Each driven wheel of an indoor robot swings on a trailing arm. This bracket holds the arm's pivot pin above the robot's floor plate.

Datum: centre of the bracket's footprint on the plate; x along the pin, z up.

1. Pin: 8 mm, axis at z = 17.
2. The arm measures 87 mm over its bearing flanges, centred on x = 0, and is open between its two cheeks, which stand 76 mm apart. It reaches 11 mm below the pin and swings about 6.5° each way.
3. The plate has M5 clearance holes at x = ±25, worked from below.
4. The wheel runs 70 mm outboard of centre, its axis 97 mm behind the pin. It pushes up with as much as 210 N and fore and aft with 101 N at peak torque. The arm's spring and upper stop bear down on the arm 157 mm behind the pin.
5. The pin must stay square to the robot, or the wheel toes in.

Production is 400 a year.

A folded fork suits this: 3 mm S235, laser-cut, with both ears bent up from one floor, then zinc-plated. The pin's 8 mm holes are reamed in line after folding, since bend errors would otherwise set the wheel askew.

The ears stand 87.8 mm apart inside, 0.8 mm more than the arm over its flanges. The 3 mm floor leaves 3 mm under the level arm, enough for its swing over the bracket's 28 mm width.

The upward load governs the thickness. The arm's spring and stop carry part of it; were it all on the pin, the outer ear would take the larger share, 210 / 2 + 210 x 70 / 90.8 = 267 N, and bend the floor at the screw 20.4 mm away: 267 x 20.4 / 34 mm³ is about 160 MPa, under the yield of 235. The ears rise 12 mm above the pin's axis and have 8 mm corner radii. Two 5.5 mm holes in the floor match the plate. An M5 nut is welded over each before plating, so that the screws can be driven from below. The nuts are 4.7 mm high, more than the 3 mm under the arm, but they stand between its cheeks, and 17 - 4 - 3 - 4.7 = 5.3 mm under the pin. The screws' play in the plate's holes, 0.25 mm all round, would still let the bracket turn by 0.25 / 25, or 0.6°, each way, so the pin is set square to the robot before they are tightened.

The model, in build123d:

```python
"""Pivot bracket."""

from build123d import *

SHEET = 3
THICK = 4
PLATE_Z = 32
FLOOR = PLATE_Z + SHEET
WHEEL_D = 150
PIVOT_Z = -23
PIVOT_SPAN = 80
PIVOT_D = 8
BUSH_FLANGE = 1.5
PIVOT_INSIDE = PIVOT_SPAN + THICK + 2 * BUSH_FLANGE + 0.8
PIVOT_SCREW_PITCH = 50
CLEAR = {3: 3.4, 4: 4.5, 5: 5.5, 6: 6.6}
STANDS = (Align.CENTER, Align.CENTER, Align.MIN)
SIDES = (1, -1)


def fold(edge, onward, inside, width, t, leg, angle=90):
    """A bend of radius t and its straight leg. edge: the middle of the sheet's edge on the face inside the bend."""
    with BuildPart() as bend:
        with BuildSketch(Plane(edge, x_dir=onward, z_dir=Vector(onward).cross(Vector(inside)))):
            with BuildLine():
                middle = JernArc((0, -t / 2), (1, 0), 1.5 * t, angle)
                PolarLine(middle @ 1, leg, angle)
            trace(line_width=t)
        extrude(amount=width / 2, both=True)
    return bend.part


PIVOT_H = WHEEL_D / 2 + PIVOT_Z - FLOOR

t, half, width = SHEET, PIVOT_INSIDE / 2 - SHEET, 28
with BuildPart() as bracket:
    Box(2 * half, width, t, align=STANDS)
    for s in SIDES:
        add(fold((s * half, 0, t), (s, 0, 0), (0, 0, 1), width, t, PIVOT_H + 1.5 * PIVOT_D - 2 * t))
        with Locations(Plane((s * PIVOT_INSIDE / 2, 0, PIVOT_H), z_dir=(s, 0, 0))):
            Hole(PIVOT_D / 2, 2 * t)
        with Locations((s * PIVOT_SCREW_PITCH / 2, 0)):
            Hole(CLEAR[5] / 2)
    fillet(bracket.edges().filter_by(Axis.X).group_by(Axis.Z)[-1], 8)

result = bracket.part
```
